The round door of a wafer dryer needs a backbone that joins hinge, handle, window and seal. Everything is measured from the door's centre.

- Hinge: a 316L bar, 142 mm long, with its face 133 to the left. A slot in that face, 3.5 deep and 96 long between its rounded ends, takes a wall of up to 4.3.
- Handle: two M4 threads 132.5 to the right, 65 above and below the middle. Its feet are 13 wide.
- Behind: a plastic seal carrier, 250 across, with M4 inserts at ±79 / ±79 and eight more at radius 102, 15° either side of both axes. A loose window pane, 188 across, lies in it and must be held in, with a clear view of 178.
- In front: a flat cover ring that must lie flush. Its four M4 screws pass through the backbone into the inserts at ±79 / ±79.

People lean on the handle of the wide-open door with 150 N, square to its face, while the hinge stands firm. Water splashes it. We make 200 a year.

The lean on the handle sets the thickness. The weakest section runs through two countersunk holes, 26 mm to the hinge side of the centre, where 28 mm of metal is left above the window and 28 mm below. In 4 mm plate the stress is 150 N x 159 mm / (2 x 28 x 4²/6) = 160 MPa, just under the 170 MPa at which 316L yields, without counting help from ring and carrier. By the same sum a 3 mm plate would see about 280 MPa.

316L resists the splashes and can be welded to the hinge bar. The laser cuts the flat outline: a 250 mm disc to back the carrier, with a 142 mm high band across it that reaches hinge and handle. A tongue, 96 x 3 mm, enters the bar's slot and locates the plate for welding.

The 178 mm opening overlaps the pane by 5 mm all round and holds it in. The eight carrier holes are countersunk, so their screws lie flush under the ring.

The part in build123d (millimetres):

```python
"""Door plate."""

import math
from build123d import *

DOOR_RIGHT = 126
WINDOW_D = 178
DOOR_SCREW = 79
CARRIER_D = 250
CARRIER_SCREW_R, CARRIER_SCREW_STEP, CARRIER_SCREW_HOLE = 102, 30, 4.3  # these eight screws under the cover ring help its own four to keep the O-ring behind the window pane squeezed by 15% or more as the plastic carrier creeps
DOOR_PLATE_T = 4
BAR_W, BAR_HALF = 12, 71
HINGE_X = -139
TONGUE = (96, 3)
HANDLE_W = 13
HANDLE_LEG = 12
FLAT_HEAD = 2.24  # an ISO 10642 head, in thread diameters
UP = (Align.CENTER, Align.CENTER, Align.MIN)
Z = Vector(0, 0, 1)
SIDES = (-1, 1)


def sin(degrees):
    return math.sin(math.radians(degrees))


def cos(degrees):
    return math.cos(math.radians(degrees))


def facing(point, axis, x_dir=None):
    """A place whose z points along axis."""
    return Plane(origin=point, z_dir=axis, x_dir=x_dir).location


def corners(pcd, turn=0):
    """Four places on a bolt circle, from 45 degrees."""
    return [(pcd / 2 * cos(a + turn), pcd / 2 * sin(a + turn)) for a in range(45, 360, 90)]


def drill(d, depth, along, *mouths):
    with Locations(*[facing(m, along) for m in mouths]):
        Cylinder(d / 2, depth, align=UP, mode=Mode.SUBTRACT)


def countersink(thread, along, *mouths):
    """For ISO 10642 heads."""
    with Locations(*[facing(m, along) for m in mouths]):
        Cone(FLAT_HEAD * thread / 2, thread / 2, 0.62 * thread, align=UP, mode=Mode.SUBTRACT)


DOOR_SCREWS = [(a * DOOR_SCREW, b * DOOR_SCREW) for a in SIDES for b in SIDES]
CARRIER_SCREWS = [place for k in (1, 2) for place in corners(2 * CARRIER_SCREW_R, k * CARRIER_SCREW_STEP)]
HANDLE_SCREWS = [(DOOR_RIGHT + HANDLE_W / 2, s * (BAR_HALF - HANDLE_LEG / 2)) for s in SIDES]

left, right = HINGE_X + BAR_W / 2, DOOR_RIGHT + HANDLE_W
sunk = [(x, y, DOOR_PLATE_T) for x, y in CARRIER_SCREWS]
with BuildPart() as plate:
    with BuildSketch():
        Circle(CARRIER_D / 2)
        with Locations(((left + right) / 2, 0)):
            Rectangle(right - left, 2 * BAR_HALF)
        with Locations((left, 0)):
            Rectangle(2 * TONGUE[1], TONGUE[0])
        Circle(WINDOW_D / 2, mode=Mode.SUBTRACT)
    extrude(amount=DOOR_PLATE_T)
    drill(4.5, DOOR_PLATE_T, Z, *[(x, y, 0) for x, y in DOOR_SCREWS + HANDLE_SCREWS])
    drill(CARRIER_SCREW_HOLE, DOOR_PLATE_T, -Z, *sunk)
    countersink(4, -Z, *sunk)

result = plate.part
```
